An animatronic face needs a right eyebrow that tilts 15° up and down, directly on the output of a 0.2 N m micro servo whose axis points forward; 12 are needed a year. Measured forward from the wall that holds the servo, its 11.6 mm round boss ends at 10.8 mm, and the 4.8 mm toothed spline that stands out of it ends at 13.8 mm and has an M2 thread, 5 mm deep, in its middle. The clear face has a 12 mm hole round the axis, and its outside lies about 27 mm forward there, 29 mm near the nose and only 5 mm at a point 35 mm outward, and the brow must swing in front of it without touching.

The load is tiny and the shape is all curve, so the brow and its stem are printed as one piece in PA12 powder.

The brow is about 59 mm long and lies across the axis, reaching 24 mm towards the nose and 35 mm outward. Its oval section is 4.8 mm thick and up to 12.4 mm high, and it tapers at both ends. It curves back outward with the face and keeps about 5 mm or more in front of it.

An 8 mm stem passes through the 12 mm hole with 2 mm all round. Its seat is drilled to 4.7 mm after printing, because a printed hole is not accurate enough here. The servo's 4.8 mm teeth then bite into the nylon over 2.5 mm. An M2 screw, reached through a 4.2 mm hole from the front, keeps the brow on and lets it be removed from outside.

The model, in CadQuery:

```python
"""Right brow."""

import cadquery as cq

CLEAR = {2: 2.4, 3: 3.4, 4: 4.5, 5: 5.5, 6: 6.6, 8: 9, 10: 11}
BROW_Y = 33
BROW_WALL = 84
MICRO = dict(boss=(11.6, 10.8))


def between(rows, at):
    """The sizes at a value of the rows' first figure, on curves through the rows that never overshoot them."""
    k = min(max(sum(r[0] <= at for r in rows) - 1, 0), len(rows) - 2)
    rate = lambda i, c: (rows[i + 1][c] - rows[i][c]) / (rows[i + 1][0] - rows[i][0])

    def slope(i, c):
        p, q = rate(max(i - 1, 0), c), rate(min(i, len(rows) - 2), c)
        return 2 * p * q / (p + q) if p * q > 0 else 0

    h = rows[k + 1][0] - rows[k][0]
    t = min(max((at - rows[k][0]) / h, 0), 1)
    return [(1 + 2 * t) * (1 - t) ** 2 * rows[k][c] + t * (1 - t) ** 2 * h * slope(k, c) + t * t * (3 - 2 * t) * rows[k + 1][c] + t * t * (t - 1) * h * slope(k + 1, c)
            for c in range(1, len(rows[0]))]


BROW_SCREW, BROW_SEAT = MICRO["boss"][1] + 5.5, (MICRO["boss"][1] + 0.5, 4.7, 2.5)  # the seat: start, drilled size, depth; the spline bites into it
BROW_CURVE = [(9, 121, -3, 3.5), (13, 121, -2, 5.5), (24, 120, -1, 6.2), (38, 118, -1, 6.2), (52, 114, -3, 5.7), (63, 109, -6, 4.7), (68, 105, -8, 2.8)]  # y, x, rise, half height


def make_left_brow():
    """About its stem, which sits on a servo's spline."""
    start, bore, deep = BROW_SEAT
    sections = [
        cq.Wire.makeEllipse(h, 2.4, cq.Vector(x - BROW_WALL, y - BROW_Y, z), cq.Vector(0, 1, 0), cq.Vector(0, 0, 1))
        for y, x, z, h in BROW_CURVE
    ]
    stem_end = between(BROW_CURVE, BROW_Y)[0] - BROW_WALL
    stem = cq.Workplane("YZ", origin=(start, 0, 0)).circle(8 / 2).extrude(stem_end - start)

    # a blind hole ends in the drill's point
    seat = (
        cq.Workplane("XY")
        .polyline([(start, 0), (start, bore / 2), (start + deep, bore / 2), (start + deep + 0.3 * bore, 0)])
        .close()
        .revolve(360, (0, 0, 0), (1, 0, 0))
    )
    screw = cq.Workplane("YZ", origin=(start, 0, 0)).circle(CLEAR[2] / 2).extrude(6)
    head = cq.Workplane("YZ", origin=(BROW_SCREW, 0, 0)).circle(4.2 / 2).extrude(30)  # for the head and key of an M2 x 6 cap screw

    return (
        cq.Workplane(obj=cq.Solid.makeLoft(sections))
        .union(stem)
        .cut(seat)
        .cut(screw)
        .cut(head)
    )


result = make_left_brow().mirror("XZ")
```
